Every screw that holds a wall panel in our air shower needs a distance piece, so that the fitter can tighten it fully without crushing the gasket.

- The gasket is sponge, 4 mm thick when free. It seals best when squeezed by 30%.
- Each screw is an M4. It passes a 5 mm hole in the 1.2 mm panel and enters a nut pressed from behind into a 5.4 mm hole in the frame.
- The sponge has a 6.5 mm hole round each screw, in a patch at least 15 mm square. The piece must stay in that hole while the panel is off and being carried.
- The screw's whole clamp force goes through the piece, for years, and the gap mustn't shrink.
- Panels are wiped with 70% isopropanol.
- We need 25,800 a year.

The length is what matters. A 4 mm sponge squeezed by 30% is 2.8 mm thick, so the spacer is 2.8 mm long, and the screw then clamps metal on metal. However hard the fitter tightens, the gasket gets the same squeeze.

The outside is 7 mm. That is 0.5 mm more than the hole in the sponge, which therefore holds the spacer when the panel comes off. It also reaches past the panel's 5 mm hole and the frame's 5.4 mm hole, so the spacer bears on sheet at both ends and can't be drawn in.

The bore is 4.5 mm, a free fit on the M4 screw, and leaves a wall of 1.25 mm.

I turn it from 304 bar. A plastic ring would creep under the screw and let the gap shrink. A plain ring needs little more than drilling, one 0.4 mm edge break and parting off, which suits 25,800 a year. Tumbling takes off the burrs that would tear the sponge.

The model, in build123d:

```python
"""Panel spacer. The panel screw clamps through it, so it sets the gasket's squeeze."""

from build123d import *

FOAM_GAP = 2.8  # the 4 mm sponge gasket, squeezed by 30%
EDGE_BREAK = 0.4  # on turned pieces
CLEAR = {3: 3.4, 4: 4.5, 5: 5.5, 6: 6.6, 12: 14}  # screw holes
SPACER_D = 7
UP = (Align.CENTER, Align.CENTER, Align.MIN)

with BuildPart() as spacer:
    Cylinder(SPACER_D / 2, FOAM_GAP, align=UP)
    chamfer(spacer.edges().sort_by(Axis.Z)[-1], EDGE_BREAK)
    Hole(CLEAR[4] / 2)

result = spacer.part
```
